Purpose: turn the push and pull of a rod into rotation of a foam control surface. Datum: the hinge line, at the surface's underside; sizes in mm.

1. Rod pin: 1 diameter, 12.5 above and 3.7 ahead of the hinge. The fork that holds it has a 1.6 gap.
2. Surface: 3.8 thick at its front, which begins 0.5 behind the hinge and leans back to 1.3. It has a slot 1.9 wide that runs 9.4 back from the hinge, and a recess 16.5 wide and 1 deep underneath that runs 15 back. Just above the recess, 12.5 behind the hinge and parallel to it, lies a carbon spar 1.5 wide and 1.2 high.
3. Ahead of the hinge, the wing has a groove 4 wide and 10 long, with its floor 2.6 above the hinge.
4. The hinge is swept 12° to the pin's square, and the surface turns 31° up and 26° down, so the pin leans by up to 6.4°.
5. Rod force: 15 N either way.
6. One piece for left and right, 6,000 a year.

A thin lever with a firm foot in soft foam calls for injection-moulded glass-filled nylon, parted in the middle of the blade.

The foot enters from below. Its flange, 12.5 x 16 x 1 mm, spreads the rod's pull over the underside. The flange is shorter at both ends, so it stays behind the swept hinge on either wing.

The blade is 1.8 mm thick in the foam and thins to 1 mm at the pin, which leaves 0.3 mm a side in the fork. Above the surface it steps forward over the hinge to reach the pin.

The hole is 1.07 mm, countersunk from both sides to a 0.4 mm land. A pin that leans 6.4 degrees needs 1 / cos 6.4° + 0.4 x tan 6.4° = 1.051 mm there, so in a hole of 1.05 mm it would bind at 6.3 degrees, just short of full up. The 1.07 mm lets the pin lean 8.4 degrees. The land is also the most loaded spot: 15 / (1 x 0.4) = 38 MPa. Bending at the foot is about 15 x 11.5 / 18 = 10 MPa.

The part in build123d (millimetres):

```python
"""Horn."""

import functools
import math
from build123d import *

HINGE_X, HINGE_SWEEP, HINGE_Z = 64, 12, -0.5  # hinge line: x where it meets the aircraft's centre line, sweep in degrees, height
ELEVON_T = 3.8
HINGE_GAP = 0.5
HINGE_BEVEL = 0.8
ROD_Y = 92.5
ROD_Z = 12
PIN_X = 48
HORN_T, HORN_FOOT_T, HORN_LIP = 1, 1.8, 2.3  # at the clevis, and in the elevon; its front stands this far above the elevon
HORN_R, HORN_BACK, HORN_FRONT = 3.2, 13, 1.5  # from its hole
HORN_HOLE, HORN_LAND = 1.07, 0.4  # countersunk from both sides to a short land, in which the pin can lean 8.4 degrees
HORN_FLANGE = (12.5, 16, 1)  # under the elevon, against its spar


def hinge_x(y):
    return HINGE_X - y * math.tan(math.radians(HINGE_SWEEP))


def both_sides(half):
    """A closed plan from the points of its left half."""
    return [*((x, -y) for x, y in half), *((x, y) for x, y in reversed(half) if y)]


@functools.cache
def horn_blank():
    """Its origin is the clevis pin's hole, 12.5 above and 3.7 ahead of the hinge; x points forward, y up and z along the pin. Its foot goes through the elevon from below."""
    length, width, thick = HORN_FLANGE
    foot, skin, edge = HINGE_Z - ROD_Z, HINGE_Z + ELEVON_T - ROD_Z, hinge_x(ROD_Y) - PIN_X - HINGE_GAP - HINGE_BEVEL - 0.3
    lip, sweep_back = skin + HORN_LIP, width * math.tan(math.radians(HINGE_SWEEP))
    with BuildPart() as horn:
        with BuildSketch() as outline:
            with BuildLine():
                crown = CenterArc((0, 0), HORN_R, -10, 145)
                Polyline(crown @ 1, (-HORN_BACK, skin), (-HORN_BACK, foot + thick / 2), (edge, foot + thick / 2), (edge, lip), (HORN_FRONT, lip), crown @ 0)
            make_face()
            fillet(outline.vertices().sort_by_distance((edge, lip))[0], 1)
        extrude(amount=HORN_FOOT_T / 2, both=True)
        with BuildSketch(Plane.YZ):
            Polygon(*both_sides([(foot, HORN_FOOT_T / 2), (lip, HORN_FOOT_T / 2), (-HORN_R, HORN_T / 2), (HORN_R + 1, HORN_T / 2)]), align=None)
        extrude(amount=HORN_BACK + 1, both=True, mode=Mode.INTERSECT)
        for z, shorter, thinner in ((-width / 2, sweep_back, 0.2), (0, 0, 0), (width / 2, sweep_back, 0.2)):  # it suits both wings
            with BuildSketch(Plane.XY.offset(z)):
                with Locations((edge - length / 2, foot + thick / 2)):
                    Rectangle(length - shorter, thick - thinner)
        loft(ruled=True)
    return horn.part


with BuildPart() as horn:
    add(horn_blank())
    with Locations(Plane.XY.offset(HORN_T / 2), Plane.YX.offset(HORN_T / 2)):
        CounterSinkHole(HORN_HOLE / 2, (HORN_HOLE + HORN_T - HORN_LAND) / 2, HORN_T, 90)

result = horn.part
```
